This piece holds an antenna cover and a pinger on top of an underwater hull of radius 125 mm.

- Datum: x aft from the vehicle's nose plane, z up from the hull's axis.
- Hull: two M5 threads, 9 mm deep, in its crown at x = 621 and 728.
- Cover: its inside has a round nose of radius 42 centred at x = 511, then sides of radius 1,607, and ends at x = 864. Three M3 countersunk screws a side enter at x = 536, 643 and 750, z = 132, square to the sides.
- Antennas already stand on the hull when this piece is lowered over them: one at x = 518 with a Ø40 head, two at x = 596 and 646 with Ø18 feet.
- Pinger: Ø25, 70 g, on an M5 stud 7 mm long, upright at x = 688.
- Flooded with sea water; loads are drag at 1.5 m/s and hands.
- 12 a year.

A saddle-shaped underside, slanting side holes and wells through the middle would take several set-ups on a mill. Powder printing gives them all in one build, and PA12 weighs about as much as water.

The outline stays 0.25 mm inside the cover and ends at x = 790, past the last side screw. The top is flat at z = 140, 15 mm above the hull's crown. That puts the side screws 8 mm under it, with nylon all round.

The front well is 46 mm wide, so the piece passes over the 40 mm antenna head. The other two are 26 mm, round 18 mm feet.

Threads in nylon would wear as the cover comes off, so brass inserts are melted into 4 mm side holes and a 6 mm hole for the pinger. The M5 heads sink to z = 133. Under them, 8 mm of nylon lets an M5 × 16 screw reach 8 mm into the hull.

The part in build123d (millimetres):

```python
"""Fairing base."""

import math
from collections import namedtuple
from build123d import *

HULL_R = 125
PORT_HEAD_D = 18
WHIP_X = (596, 646)
GPS_X = 518  # under the fairing
UP = (0, 0, 1)
DOWN = (0, 0, -1)
SAIL_X = (466, 872)
SAIL_HALF, SAIL_SIDE_R = 45, 1610
SAIL_WALL = 3
SAIL_SCREW_X, SAIL_SCREW_Z = (536, 643, 750), 132
SAIL_BASE_END, SAIL_BASE_TOP = 790, 140
SAIL_BASE_SCREW_X = (621, 728)
SAIL_BASE_WELLS = ((GPS_X, 46), *[(x, PORT_HEAD_D + 8) for x in WHIP_X])  # place and diameter
PINGER_X = 688
CLEARANCE = {2: 2.4, 2.5: 2.9, 3: 3.4, 4: 4.5, 5: 5.5, 6: 6.6}


def outline(points):
    """A sketch through (x, y) points. A third number is the radius of the arc that ends there, positive clockwise."""
    with BuildSketch() as sketch:
        with BuildLine():
            for a, b in zip(points, [*points[1:], points[0]]):
                if len(b) > 2:
                    RadiusArc(a[:2], b[:2], b[2])
                else:
                    Line(a[:2], b[:2])
        make_face()
    return sketch.sketch


Bore = namedtuple("Bore", "kind at along d depth size length pitch", defaults=(0, 0, 0))


def drilled(at, along, d, depth):
    return Bore("drill", at, along, d, depth)


def spot_faced(at, along, d, depth):
    return Bore("flat", at, along, d, depth)


def hole_shape(hole):
    r, big = hole.d / 2, hole.size / 2
    point = 0 if hole.kind == "flat" else r * math.tan(math.radians(31))
    mouth = {"tap": [(0, big), (hole.length, big), (hole.length, r)], "ream": [(0, big), (hole.depth, big)], "sink": [(0, big), (big - r, r)]}
    core, floor = (big, hole.depth) if hole.kind == "ring" else (0, hole.depth + point)
    side = [(0, core), *mouth.get(hole.kind, [(0, r)]), (hole.depth, r), (floor, core)]
    return Plane(hole.at, x_dir=hole.along, z_dir=Plane(hole.at, z_dir=hole.along).x_dir) * Solid.revolve(outline(side).face(), 360, Axis.X)


def cut_holes(holes):
    """Takes the holes out of the part that is being built."""
    for hole in holes:
        add(hole_shape(hole), mode=Mode.SUBTRACT)


SAIL_WIDEST_X = SAIL_X[0] + SAIL_HALF


def sail_half_width(x, inset=0):
    """Half width of the fairing's side arc, or of a line that far inside it."""
    return math.sqrt((SAIL_SIDE_R - inset) ** 2 - (x - SAIL_WIDEST_X) ** 2) - SAIL_SIDE_R + SAIL_HALF


def sail_plan(inset, end):
    half, tail, side = SAIL_HALF - inset, sail_half_width(end, inset), SAIL_SIDE_R - inset
    return outline([(SAIL_WIDEST_X, half, half), (end, tail, side), (end, -tail), (SAIL_WIDEST_X, -half, side), (SAIL_X[0] + inset, 0, half)])


def sail_screws(inset):
    """Place and outward way of each side screw, that far under the fairing's skin."""
    return [((x - inset * math.sin(lean), side * (sail_half_width(x) - inset * math.cos(lean)), SAIL_SCREW_Z), (math.sin(lean), side * math.cos(lean), 0))
            for side in (-1, 1) for x in SAIL_SCREW_X for lean in [math.asin((x - SAIL_WIDEST_X) / SAIL_SIDE_R)]]


def cut_hull_skin(gap):
    with Locations((sum(SAIL_X) / 2, 0, 0)):
        Cylinder(HULL_R + gap, 2 * (SAIL_X[1] - SAIL_X[0]), rotation=(0, 90, 0), mode=Mode.SUBTRACT)


SAIL_BASE_INSET = SAIL_WALL + 0.25
SAIL_BASE_SEAT = HULL_R + 8

with BuildPart() as base:
    extrude(sail_plan(SAIL_BASE_INSET, SAIL_BASE_END), SAIL_BASE_TOP, dir=UP)
    cut_hull_skin(0)
    cut_holes([spot_faced((x, 0, SAIL_BASE_TOP), DOWN, d, 30) for x, d in SAIL_BASE_WELLS])
    cut_holes([spot_faced((PINGER_X, 0, SAIL_BASE_TOP), DOWN, 6, 9)])
    for x in SAIL_BASE_SCREW_X:
        cut_holes([spot_faced((x, 0, SAIL_BASE_TOP), DOWN, 10, SAIL_BASE_TOP - SAIL_BASE_SEAT), drilled((x, 0, SAIL_BASE_TOP), DOWN, CLEARANCE[5], 30)])
    cut_holes([spot_faced(Vector(at) + Vector(way), -Vector(way), 4, 10) for at, way in sail_screws(SAIL_BASE_INSET)])

result = base.part
```
